Background: in a router table, a hand-turned M10 × 1.5 stainless screw raises a carriage with the router in it. The carriage is aluminium and needs a separate thread that will last.

Requirements:
- Fit a plain 13.00 mm hole, 21 mm deep, from below, and lift the carriage by its underside with 30 N.
- The screw's head, 11.94 mm across, comes down the same hole from above. It must meet the nut 14 mm above the carriage's underside, as the upper end stop.
- Below, the nut lands on a 15.5 mm wheel as the lower stop, 1.5 mm under the carriage.
- The router barrel's surface is 8.5 mm from the screw's axis.
- No seizing on stainless steel, with little oil and some wood dust.
- 1,500 a year.

Stainless on stainless can seize, and a thread cut in the aluminium would wear, so the nut is phosphor bronze, turned and tapped from bar.

The 13.04 mm shank is pressed into the 13.00 mm hole from below. A collar 1.5 mm thick takes the lift against the carriage's underside, so the press fit only has to stop the nut turning. The collar is 15.5 mm across, which matches the wheel it lands on and clears the barrel by 0.75 mm.

The shank is 14 mm long, as the upper stop demands. With the collar that gives about ten turns of thread, and 30 N spread over them is well below 1 MPa on the flanks.

The wall outside the thread is only 1.5 mm, but the hole supports it over the whole shank. A 0.4 mm chamfer starts the press fit.

The model, in CadQuery:

```python
"""Drive nut."""

import cadquery as cq

EDGE = 0.4  # edge break
PRESS = 0.04
NUT_D, NUT_L, NUT_COLLAR_D, NUT_COLLAR_T = 13, 14, 15.5, 1.5  # the carriage rests on the drive nut's collar
SCREW_D = 10
bore = SCREW_D
seat = NUT_D
length = NUT_L
collar_d = NUT_COLLAR_D
collar_t = NUT_COLLAR_T

sleeve = (
    cq.Workplane("XY")
    .circle((seat + PRESS) / 2)
    .extrude(length)
    .faces(">Z")
    .edges()
    .chamfer(EDGE)
    .faces("<Z")
    .workplane()
    .circle(collar_d / 2)
    .extrude(collar_t)
    .faces(">Z")
    .workplane()
    .hole(bore)
)

result = sleeve
```
